- Parks six glass condensers at the back of a bench unit, over a drip tray, and carries two water pipes. 300 a year.
- Datum, mm: front face of the uprights' rear flanges; x from the middle, y forward, z from the bench.
- Uprights: faces flat out to x ±370; M6 screws at x ±360, z 629. Their pads meet the bench at y 12; parked glass must not tip the unit backward.
- Condensers hang in snap-in rings: body 50.5, catch 51.8, flange 60 across, 2.4 between flange and catch. Each brings 15 N and reaches 47 below the ring's seat.
- Tray: 740 × 72 at the rim, 19 high; lifted and drawn out forward with condensers parked.
- Pipes behind: M3 screws at z 615 and 640, six each, pitch 121.5, the row's middle at x −6.
- Solvent drips.

A channel open to the front serves all three jobs: a shelf for the rings, a back for the pipes and two arms for the tray. It is laser cut from 2 mm S355 steel, bent and powder coated. The sheet fits the rings' 2.4 mm grip with its paint on.

The 51 mm ring holes lie 39 mm in front of the uprights' faces. That is 27 mm ahead of the pads, so parked glass presses the unit down and doesn't tip it back. Each condenser bends the shelf at its root by 15 × 38 = 570 N mm, on 120 mm of length: 570 / 80 = 7 MPa.

The shelf's top is at z 668 and the arms' at 592. The tray's rim then lies about 10 mm below the hanging cones. The arms' front lips stand 9 mm high, so the tray can just be lifted over them, and can't slide off by itself. Between the arms, which are 25 mm wide, the bottom is cut away.

CAD program (build123d, mm):

```python
"""Rail. Here y runs backward, and the uprights' faces lie at y = 251; x runs to the right, seen from the front."""

from math import acos, hypot, sin, tan
from build123d import *

PITCH = 121.5
PLACES = [(i - 2.5) * PITCH for i in range(6)]
MAST_Y = 251
SLOT_X = 360
RACK_L = 740
RAIL_T, RAIL_Z, SHELF_Z, RAIL_FRONT, RAIL_ARM, RAIL_TAB, RAIL_BOLT_Z = 2, 590, 668, 174, 25, 11, 629
RINGS, RING_Y, RING_HOLE = [(i - 2.5) * 120 for i in range(6)], 212, 51
PIPE_Z, NIPPLE_X = (615, 640), -6


def rounded(points):
    """Turns each corner (u, v, radius) into a line and an arc (u, v, u on the way, v on the way)."""
    out = []
    for i, p in enumerate(points):
        if len(p) != 3:
            out.append(p)
            continue
        at = Vector(p[:2])
        a, b = ((Vector(points[k % len(points)][:2]) - at).normalized() for k in (i - 1, i + 1))
        half = acos(a.dot(b)) / 2
        start, end, mid = at + a * (p[2] / tan(half)), at + b * (p[2] / tan(half)), at + (a + b).normalized() * (p[2] / sin(half) - p[2])
        out += [(start.X, start.Y), (end.X, end.Y, mid.X, mid.Y)]
    return out


def outline(points, plane=Plane.XZ):
    """The face inside a closed row of points, corners and arcs."""
    points = rounded(points)
    edges = [Edge.make_three_point_arc(a[:2], b[2:], b[:2]) if len(b) == 4 else Edge.make_line(a[:2], b)
             for a, b in zip(points, points[1:] + points[:1]) if hypot(a[0] - b[0], a[1] - b[1]) > 1e-6]
    return plane * Face(Wire(edges))


def strip(points, t, plane):
    """The section of a sheet that lies left of the points, bent with an inner radius of t."""
    ways = [(Vector(b) - Vector(a)).normalized() for a, b in zip(points, points[1:])]
    near, far = [], []
    for p, a, b in zip(points, ways[:1] + ways, ways + ways[-1:]):
        q = Vector(p) + Vector(0, 0, t).cross(a + b) / (1 + a.dot(b))
        radii = ((), ()) if a == b else ((2 * t,), (t,)) if a.cross(b).Z > 0 else ((t,), (2 * t,))
        near.append((*p, *radii[0]))
        far.append((q.X, q.Y, *radii[1]))
    return outline(near + far[::-1], plane)


def cut(depth):
    """Cuts the last sketch both ways."""
    extrude(amount=depth, both=True, mode=Mode.SUBTRACT)


def holes(d, places):
    with Locations(*places):
        Circle(d / 2)


x, tab = RACK_L / 2, RAIL_Z + RAIL_TAB
with BuildPart() as part:
    extrude(strip([(RAIL_FRONT, tab), (RAIL_FRONT, RAIL_Z), (MAST_Y, RAIL_Z), (MAST_Y, SHELF_Z), (RAIL_FRONT, SHELF_Z)], RAIL_T, Plane.YZ), x, both=True)
    with Locations((0, 0, RAIL_Z)):
        Box(RACK_L - 2 * RAIL_ARM, 2 * MAST_Y, 2 * (RAIL_TAB + 1), mode=Mode.SUBTRACT)
    chamfer(part.edges().filter_by(Axis.Y).filter_by_position(Axis.Z, tab - 0.1, tab + 0.1), 3)
    fillet(part.edges().filter_by(Axis.Z).group_by(Axis.Z)[-1].group_by(Axis.Y)[0], 6)
    with BuildSketch(Plane.XY.offset(SHELF_Z)):
        holes(RING_HOLE, [(x, RING_Y) for x in RINGS])
    cut(RAIL_T)
    with BuildSketch(Plane.XZ.offset(-MAST_Y)):
        holes(6.6, [(-SLOT_X, RAIL_BOLT_Z), (SLOT_X, RAIL_BOLT_Z)])
        holes(4, [(x + NIPPLE_X, z) for x in PLACES for z in PIPE_Z])
    cut(RAIL_T)

result = part.part
```
